A sliding barrel carries the iris and all the glass (34 g) of a camera lens through 7.3 mm of focus without turning, 60,000 a year; heights here run forward from the iris unit's rear face. A nut 9.15 mm long, eight-start, right hand, 12 mm lead, with bore radius 20.9 mm and grooves to 21.6 mm, covers -0.6 to 8.55 mm at nearest focus and 6.4 to 15.55 mm at infinity, while two fixed keys 3.96 mm wide, at 100 and 280 degrees, reach in to 19.8 mm radius and up to 10.8 mm. The iris unit (19.58 mm radius, 3.35 mm thick, pins reaching 0.3 mm further within 15.9 mm radius) is held by M1.6 screws at 18.1 mm radius, at 60, 180 and 300 degrees, and needs 2 degrees of setting each way; the heads of its two cover screws, 2.8 mm across and 0.5 mm high, stand on its front face at the same radius, at 100 and 280 degrees; a 2 mm post, 17.9 to 18.2 mm from the axis, sweeps from -26 to 2 degrees and up to 11.3 mm, the front cell has an M31 x 0.5 spigot 2.8 mm long below a shoulder at 6.65 mm and a 19.58 mm radius flange, and the nose has an M41.5 x 0.5 thread, a seat at 21.7 mm and a radial set screw at 20.8 mm.

Everything here shares one axis, so I turn the barrel from 6061-T6 tube, mill the slots and anodise it black. Aluminium keeps the moving mass low.

The outer thread has 21.5 mm radius and is 0.7 mm deep, which leaves 1.2 mm over the 19.6 mm bore. It is 17.2 mm long, so it fills the nut at infinity.

A cross wall 3.3 mm thick carries the iris unit behind and the front cell ahead. A recess 0.5 mm deep in its rear face clears the iris pins. Three slots 1.8 mm wide have room for the 2 degrees of setting, and a longer one passes the post. The keyways also take the heads of the cover screws, and there the setting falls short: the heads touch the sides at 1.8 degrees, and at 2 degrees they would overlap by 0.07 mm. Before the part is made, the wall's rear face needs a counterbore 4.4 mm across and 0.6 mm deep at each keyway, centred at 18.1 mm radius; it stays clear of the sides that the keys run on. The model still lacks both counterbores.

The keyways are 4 mm wide and open at the rear. They run 11.5 mm forward, 0.7 mm past the keys at infinity.

Ahead of the nose thread is a plain land, 0.4 mm lower in radius. The set screw bears there and cannot bruise the thread.

CAD program (CadQuery, mm):

```python
"""Inner helicoid."""

import cadquery as cq
from math import copysign, cos, radians, sin, tan

PLAY = 0.05
EDGE = 0.2
LEAD_IN = 0.3
UNDERCUT = 0.4
SCREW_CLEAR = 1.8
FRONT_CELL_THREAD_R = 15.5
PIN_ROOM = 0.5
KEYS_AT = (100, 280)
KEY_W = 4
HELIX_R = 21.5
HELIX_H = 0.7
HELIX_TIP = 0.545
HELIX_PITCH = 1.5
STARTS = 8
FLANK = 15
INNER_L = 21.7
HELIX_L = 17.2
INNER_BORE_R = 19.6
WALL_T = 3.3
KEYWAY_R = 18.3
KEYWAY_L = 11.5
NOSE_THREAD_R = 20.75
LAND_L = 1.4
DRIVE_T = 0.5
RIM_T = 2.85
COVER_R = 16
IRIS_SCREW_R, IRIS_SCREWS_AT, IRIS_SET = 18.1, (60, 180, 300), 2  # the iris unit is turned in these slots, by up to IRIS_SET degrees each way, until f/16 gauges right
POST_SLOT = (18.05, -29, 4, 3)
HELIX_ROOT_R, LEAD = HELIX_R - HELIX_H, STARTS * HELIX_PITCH
IRIS_SLOTS = [(IRIS_SCREW_R, angle - IRIS_SET, angle + IRIS_SET, SCREW_CLEAR) for angle in IRIS_SCREWS_AT]


def arc_slot(radius, start, end, width):
    """A round-ended slot along an arc, as deep as the wall."""
    r, middle = width / 2, (start + end) / 2

    def at(distance, angle, along=0):
        a = radians(angle)
        return (distance * cos(a) - along * sin(a), distance * sin(a) + along * cos(a))

    return (
        cq.Workplane("XY")
        .moveTo(*at(radius + r, start))
        .threePointArc(at(radius + r, middle), at(radius + r, end))
        .threePointArc(at(radius, end, r), at(radius - r, end))
        .threePointArc(at(radius - r, middle), at(radius - r, start))
        .threePointArc(at(radius, start, -r), at(radius + r, start))
        .close()
        .extrude(WALL_T)
    )


def helicoid(crest, root, start, length):
    """The grooves of the multi-start thread; one groove passes +x at the height start."""
    mouth = crest + copysign(EDGE, crest - root)
    half = HELIX_TIP / 2 + abs(mouth - root) * tan(radians(FLANK))
    groove = (
        cq.Workplane("XZ")
        .polyline([(root, -HELIX_TIP / 2), (root, HELIX_TIP / 2), (mouth, half), (mouth, -half)])
        .close()
        .sweep(cq.Wire.makeHelix(LEAD, LEAD, crest), isFrenet=True)
        .val()
    )
    return (
        cq.Workplane("XY")
        .pushPoints([(0, 0, start % HELIX_PITCH + k * HELIX_PITCH) for k in range(-STARTS - 1, int(length / HELIX_PITCH) + 1)])
        .eachpoint(lambda loc: groove.moved(loc), True)
    )


threaded = True

wall = RIM_T + DRIVE_T
inner = (
    cq.Workplane("XZ")
    .polyline([
        (INNER_BORE_R, LEAD_IN), (INNER_BORE_R + LEAD_IN, 0),
        (HELIX_R - HELIX_H - PLAY, 0), (HELIX_R, HELIX_H + PLAY),
        (HELIX_R, HELIX_L - HELIX_H), (NOSE_THREAD_R, HELIX_L),
        (NOSE_THREAD_R, INNER_L - LAND_L - UNDERCUT), (NOSE_THREAD_R - UNDERCUT, INNER_L - LAND_L), (NOSE_THREAD_R - UNDERCUT, INNER_L),
        (INNER_BORE_R, INNER_L), (INNER_BORE_R, wall + WALL_T),
        (FRONT_CELL_THREAD_R, wall + WALL_T), (FRONT_CELL_THREAD_R, wall + PIN_ROOM),
        (COVER_R, wall + PIN_ROOM), (COVER_R, wall), (INNER_BORE_R, wall),
    ])
    .close()
    .revolve(360, (0, 0, 0), (0, 1, 0))
)
if threaded:
    inner = inner.cut(helicoid(HELIX_R, HELIX_ROOT_R, 0, HELIX_L))

keyways = (
    cq.Workplane("XY")
    .polarArray(HELIX_R, KEYS_AT[0], 360, len(KEYS_AT))
    .slot2D(2 * (HELIX_R - KEYWAY_R) + KEY_W, KEY_W)
    .extrude(KEYWAY_L)
)
inner = inner.cut(keyways)

for slot in (POST_SLOT, *IRIS_SLOTS):
    inner = inner.cut(arc_slot(*slot).translate((0, 0, wall)))

result = inner
```
